- Closes the gap between a robot's turning turret and the fixed cover round its waist, against dust and falling dirt.
- Datum: waist axis, heights from the floor.
- Turret: round lip Ø323, from height 217 to 229, under a rim of Ø326. The part is held on this lip and turns with it, 168° each way.
- A rubber-like buffer Ø30 hangs from the turret beside the lip, its middle at radius 183, from height 229 down to 205, and turns with it too.
- Fixed cover: outside Ø318, top edge at height 203. It must not be touched. Over 94° at the back it is cut down to 194, and the flat roof of a box, at 195, reaches in under the turret to radius 152.
- A fixed stop block stands outside, from radius 179 outward, between heights 197 and 225; its boss and the box roof under it lie below 197.
- Must come off with hand tools, without lifting the turret, to reach the leads inside.
- No load but its own weight. 200 a year.

To come off past a turret that stays in place, the part has to open. It is a band with one seam, laser-cut from 0.8 mm steel, with its ends bent out and then rolled. Steel this thin springs open by hand and is drawn tight by small screws.

The band is 30 mm high, from 229 down to 199. It grips the lip over 12 mm and overlaps the cover by 4 mm, with 161.5 - 159 = 2.5 mm of air between them, so nothing rubs. At the back, where the cover is cut down, the band overlaps nothing: it ends 199 - 195 = 4 mm above the box roof. Falling dirt lands on the roof outside the band, but some dust can blow in through this slot, onto insulated leads.

Two ears face each other across a 3 mm gap, and two M3 screws pull them together to clamp the band on the lip. The turret needs no threads for it. The ears end at radius 175, which leaves 4 mm to the stop block as they swing past. They would meet the turret's buffer, which begins at radius 168, so the seam is set 13° to one side of it. To take the band off, give the turret a quarter turn, so that the seam lies between the buffer and the box. Press the end behind the buffer down by 229 - 205 = 24 mm, to pass under it, then spring the band open and draw it off toward the side away from the buffer. With the buffer in front, the band would have to leave backward, and the stop block would catch it.

CAD program (OpenSCAD, mm):

```openscad
// Skirt. z = 0 is its lower edge, at height 199 from the floor; the ears point to +x.

$fn = 96;
ROLL_FN = 360;
eps = 0.01;

CLEAR_3 = 3.4;
SKIRT_SHEET = 0.8;
SHEET_BEND = 2;
SHEET_FLAT = 2;
RIM_R = 163;
LIP_R = 161.5;
SKIRT_HEIGHT = 30;
SKIRT_EAR = 12;
SKIRT_GAP = 3;

function polar(radius, angle) = radius * [cos(angle), sin(angle)];

function arc(centre, radius, from, to, steps) =
    [for (i = [0:steps]) centre + polar(radius, from + (to - from) * i / steps)];

function reverse(points) = [for (i = [len(points) - 1:-1:0]) points[i]];

// A rolled strip from above, round the origin, with both ends bent out level with x at y = ear_y and running to x = ear_end.
module band(radius, ear_y, ear_end, sheet) {
    // Of the rolled strip's end: the centre of its outward bend, and the angle at which the roll stops.
    reach = radius + sheet + SHEET_BEND;
    y = ear_y + sheet + SHEET_BEND;
    x = sqrt(reach ^ 2 + SHEET_FLAT ^ 2 - y ^ 2);
    centre = [x, y];
    angle = atan2(y, x) + atan(SHEET_FLAT / reach);

    // One side of the sheet, from ear to ear.
    function half(out) = concat(
        [[ear_end, ear_y + out]],
        arc(centre, sheet + SHEET_BEND - out, 270, 180 + angle, $fn / 4)
    );
    function side(out) = concat(
        half(out),
        arc([0, 0], radius + out, angle, 360 - angle, ROLL_FN),
        [for (p = reverse(half(out))) [p[0], -p[1]]]
    );

    polygon(concat(side(0), reverse(side(sheet))));
}

module skirt_holes() {
    for (z = [7, SKIRT_HEIGHT - 7])
        translate([RIM_R + SKIRT_EAR - 5, 0, z])
            rotate([90, 0, 0])
                cylinder(d = CLEAR_3, h = SKIRT_GAP + 2 * SKIRT_SHEET + 2 * eps, center = true);
}

difference() {
    linear_extrude(SKIRT_HEIGHT)
        band(LIP_R, SKIRT_GAP / 2, RIM_R + SKIRT_EAR, SKIRT_SHEET);
    skirt_holes();
}
```
